- Joins a ball nut, four guide blocks and a table plate into one carriage, 200 a year.
- Datum: carriage centre on the screw axis; x along the travel.
- Blocks: tops at z -22, centres x ±31, y ±11, each with four M3 threads, 3 deep, on 10 x 15. The front pair's ground sides lie at y -21 and give the travel's direction.
- Nut: body 24 across, 30 long; flange seat at x 20, square to the travel. Flange 40 wide, 30 high, 10 thick; six M4 on a 32 circle, at 0 and ±45° from horizontal on both sides. It must be free to find the screw's line.
- Table plate: z 19; M4 at (±13, ±17), 4 mm dowels at (0, ±17).
- End bumpers: 8 across, y ±5 and ±15, z -19, met at x ±46 with 1,400 N.
- Base kerbs: inner faces y ±22, tops z -27. Side covers: y ±28.

The nut's seat must stand square to the travel, so everything is milled from one bar of 6061-T6, with flange face, underside and shoulder in one set-up.

A foot 92 x 48 x 6 lies on the blocks, and its ends meet the bumpers. The nut's tower is only 40 mm long. The nearest block screws, at x 26 with 6 mm counterbores, start 3 mm outside it, so all sixteen can be driven from above. They go in before the nut, whose flange then sits 1 mm above the foot.

A shoulder 3 mm deep under the front edge bears on the blocks' ground sides and squares the bracket. It stays 2 mm above the kerb.

The bore is 24.5 mm. The nut can shift 0.25 mm any way before its flange is tightened, so screw and guides don't fight. On top are four M4 threads, 8.5 deep, and two press-fit dowel holes.

CAD program (build123d, mm):

```python
"""Nut bracket; z = 0 is the foot's underside, on the blocks' tops, 22 below the screw axis."""

from math import cos, radians, sin, tan
from build123d import *

AXIS_Z = 42
SHEET_T = 3
LEAD_IN = 0.4
PITCH = {2.5: 0.45, 3: 0.5, 4: 0.7, 5: 0.8, 6: 1}
CLEAR = {2.5: 2.9, 3: 3.4, 4: 4.5, 5: 5.5, 6: 6.6}
DRILL_POINT = 118
RUN_OUT = 3  # pitches of plain hole under a blind thread
SEAT_Z = 10  # the guide rails' seat, above the base's underside
CARRIAGE_Z = 61
TABLE = 92
RAIL_Y = 11
GUIDE_M = 3
BLOCK_W = 20
BLOCK_TOP = 10
BLOCK_HOLES = (10, 15)
BLOCK_X = 31
NUT_D = 24
FLANGE_PCD = 32
FLANGE_M = 4
BRACKET_W, TOWER_L, FOOT_T, FOOT_SINK_D, FOOT_SINK = 48, 40, 6, 6, 2.5
TOWER_HOLES, TOWER_M, TOWER_THREAD, FLANGE_THREAD = (26, 34), 4, 8.5, 7.5
DOWEL_D = 4
DOWEL_L = 10
DOWEL_PRESS = 0.02
NUT_BORE = NUT_D + 0.5  # the nut finds the screw's line before its flange is tightened
DATUM_Y, DATUM_H = RAIL_Y + BLOCK_W / 2, 3  # a shoulder against the front blocks' ground sides squares the bracket to the travel
BRACKET_Z = SEAT_Z + BLOCK_TOP
BRACKET_H = CARRIAGE_Z - BRACKET_Z
NUT_Z = AXIS_Z - BRACKET_Z
DOWEL_DEPTH = DOWEL_L - SHEET_T
SIDES = (-1, 1)
ON_FLOOR = (Align.CENTER, Align.CENTER, Align.MIN)
HANGING = (Align.CENTER, Align.CENTER, Align.MAX)


def corners(a, b):
    return [(i * a / 2, j * b / 2) for i, j in ((-1, -1), (1, -1), (1, 1), (-1, 1))]


TOWER_POINTS = corners(*TOWER_HOLES)
DOWEL_POINTS = [(0, s * TOWER_HOLES[1] / 2) for s in SIDES]
BLOCK_POINTS = corners(2 * BLOCK_X, 2 * RAIL_Y)
FOOT_POINTS = [(x + u, y + v) for x, y in BLOCK_POINTS for u, v in corners(*BLOCK_HOLES)]
FLANGE_POINTS = [(s * FLANGE_PCD / 2 * cos(radians(a)), s * FLANGE_PCD / 2 * sin(radians(a))) for s in SIDES for a in (-45, 0, 45)]


def blind_hole(d, depth, drill_d, drill_depth):
    """A tapped or reamed hole down from z = 0, with the drilled hole and its point below it."""
    point = drill_d / 2 / tan(radians(DRILL_POINT / 2))
    with BuildPart() as hole:
        Cylinder(d / 2, depth, align=HANGING)
        Cylinder(drill_d / 2, drill_depth, align=HANGING)
        with Locations((0, 0, -drill_depth)):
            Cone(0, drill_d / 2, point, align=HANGING)
    return hole.part


def tapped_hole(m, depth):
    return blind_hole(m, depth, m - PITCH[m], depth + RUN_OUT * PITCH[m])


def dowel_hole(d, depth):
    """Reamed, with a chamfered mouth."""
    reamed = blind_hole(d, depth, DOWEL_D - 0.2, depth + 1)
    with BuildPart() as hole:
        add(reamed)
        Cone(0, DOWEL_D / 2 + LEAD_IN, DOWEL_D / 2 + LEAD_IN, align=HANGING)
    return hole.part


def rims(part, d):
    """The circular edges of one diameter."""
    return part.edges().filter_by(GeomType.CIRCLE).filter_by(lambda e: abs(2 * e.radius - d) < 0.001)


top_hole, flange_hole = tapped_hole(TOWER_M, TOWER_THREAD), tapped_hole(FLANGE_M, FLANGE_THREAD)
pin_hole = dowel_hole(DOWEL_D - DOWEL_PRESS, DOWEL_DEPTH)
flange_face = Plane((TOWER_L / 2, 0, NUT_Z), x_dir=(0, 1, 0), z_dir=(1, 0, 0))
with BuildPart() as bracket:
    Box(TABLE, BRACKET_W, FOOT_T, align=ON_FLOOR)
    Box(TOWER_L, BRACKET_W, BRACKET_H, align=ON_FLOOR)
    with Locations((0, -DATUM_Y, 0)):
        Box(TABLE, BRACKET_W / 2 - DATUM_Y, DATUM_H, align=(Align.CENTER, Align.MAX, Align.MAX))
    chamfer(bracket.edges().group_by(Axis.Z)[0].sort_by(Axis.Y)[-1], LEAD_IN)
    with Locations(flange_face):
        Cylinder(NUT_BORE / 2, TOWER_L, align=HANGING, mode=Mode.SUBTRACT)
        with Locations(*FLANGE_POINTS):
            add(flange_hole, mode=Mode.SUBTRACT)
    chamfer(rims(bracket, NUT_BORE).sort_by(Axis.X)[-1], LEAD_IN)
    with Locations(*[(x, y, FOOT_T) for x, y in FOOT_POINTS]):
        CounterBoreHole(CLEAR[GUIDE_M] / 2, FOOT_SINK_D / 2, FOOT_SINK)
    with Locations(*[(x, y, BRACKET_H) for x, y in TOWER_POINTS]):
        add(top_hole, mode=Mode.SUBTRACT)
    with Locations(*[(x, y, BRACKET_H) for x, y in DOWEL_POINTS]):
        add(pin_hole, mode=Mode.SUBTRACT)

result = bracket.part
```
